- Job: split two oil lines, so that a rock breaker's two boom cylinders work in parallel.
- Datum: centre of the mounting face, which stands upright on a 20 mm plate.
- The plate has a window 60 wide and 86 high round the datum, and M10 threads 75 mm to each side, level with it.
- Two hoses arrive through the window. Four leave downward, one pair toward each cylinder. All have M22 × 1.5 studs 14 mm long, which seal on flat faces; their nuts measure 27 mm across flats.
- A deck lies 236 mm below the datum. A hose end is 70 mm long, and the hose bends to 90 mm radius.
- Oil: up to 250 bar and 90 L/min, either line under pressure.
- Outdoors, with dust and rain.
- 60 a year.

Two separate tees are needed, and one block of S355 holds both. It is sawn from flat bar to 180 × 90 × 75 mm, then spot faced, drilled and tapped; at 60 a year a casting would only add a pattern.

The inlets sit one above the other, 22 mm above and below the middle, so both fit the window. Each meets a cross drilling, made from one end and closed by an M16 plug. The two cross drillings lie at different depths, 25 and 55 mm from the mounting face. The outlets of the rear one can therefore pass the front one with 12.5 mm of steel between them.

Outlets are 22 and 52 mm to each side of the middle. Being staggered in depth as well, neighbours are 42 mm apart, which leaves room for 27 mm nuts. The underside is 191 mm above the deck, enough for a hose end and its bend (160 mm). Two 11 mm holes take long screws to the plate.

CAD program (FreeCAD, mm):

```python
"""Manifold. Two tees in one block pipe the lift cylinders in parallel; their hoses leave downward.

The mounting face is at z = 0, centred on the origin. On the machine y points up, so the hoses leave toward -y.
"""

import math
import FreeCAD as App
import Part
from FreeCAD import Vector


def drill(at, along, d, depth, thread, pitch):
    """A tapped hole, with the drill's point."""
    core = (d - pitch) / 2
    tapped = Part.makeCylinder(d / 2, thread, at, along)
    drilled = Part.makeCylinder(core, depth - thread, at + along * thread, along)
    point = Part.makeCone(core, 0, core / math.tan(math.radians(59)), at + along * depth, along)
    return tapped.multiFuse([drilled, point])


def sunk(at, along, d, depth, thread, pitch):
    """The port, moved down to the floor of its spot face."""
    return at + along * SPOT_DEPTH, along, d, depth - SPOT_DEPTH, thread, pitch


def spot_face(at, along, d):
    return Part.makeCylinder(d / 2 + SPOT_RIM, 5, at, along * -1)


SMALL_PORT = (22, 1.5)
STUD_LENGTHS, SPOT_DEPTH, SPOT_RIM = {22: 14, 27: 16}, 1, 6  # ISO 9974-2 studs, and the wide spot face
MANIFOLD_SIZE, MANIFOLD_SCREWS = (180, 90, 75), [(-75, 0), (75, 0)]
MANIFOLD_WAYS = [(22, -22, 55), (52, 22, 25)]  # each gallery: its two outlets from the middle, its height and its depth


def port(at, into, size, depth):
    return sunk(at, into, size[0], depth, STUD_LENGTHS[size[0]] + 3, size[1])


length, width, height = MANIFOLD_SIZE

MANIFOLD_INLETS = [port(Vector(0, y, 0), Vector(0, 0, 1), SMALL_PORT, z) for _, y, z in MANIFOLD_WAYS]
MANIFOLD_OUTLETS = [
    port(Vector(side * x, -width / 2, z), Vector(0, 1, 0), SMALL_PORT, width / 2 + y)
    for side in (1, -1)
    for x, y, z in MANIFOLD_WAYS
]
MANIFOLD_PLUGS = [
    sunk(Vector(length / 2, y, z), Vector(-1, 0, 0), 16, length / 2 + x, 15, 1.5)
    for x, y, z in MANIFOLD_WAYS
]
MANIFOLD_PORTS = MANIFOLD_PLUGS + MANIFOLD_INLETS + MANIFOLD_OUTLETS

holes = [drill(*hole) for hole in MANIFOLD_PORTS]
holes += [
    Part.makeCylinder(11 / 2, height + 2, Vector(x, y, height), Vector(0, 0, -1))
    for x, y in MANIFOLD_SCREWS
]

part = Part.makeBox(length, width, height, Vector(-length / 2, -width / 2, 0))
part = part.cut([spot_face(*hole[:3]) for hole in MANIFOLD_PORTS])
part = part.cut(holes)

result = part.removeSplitter()
Part.show(result)
```
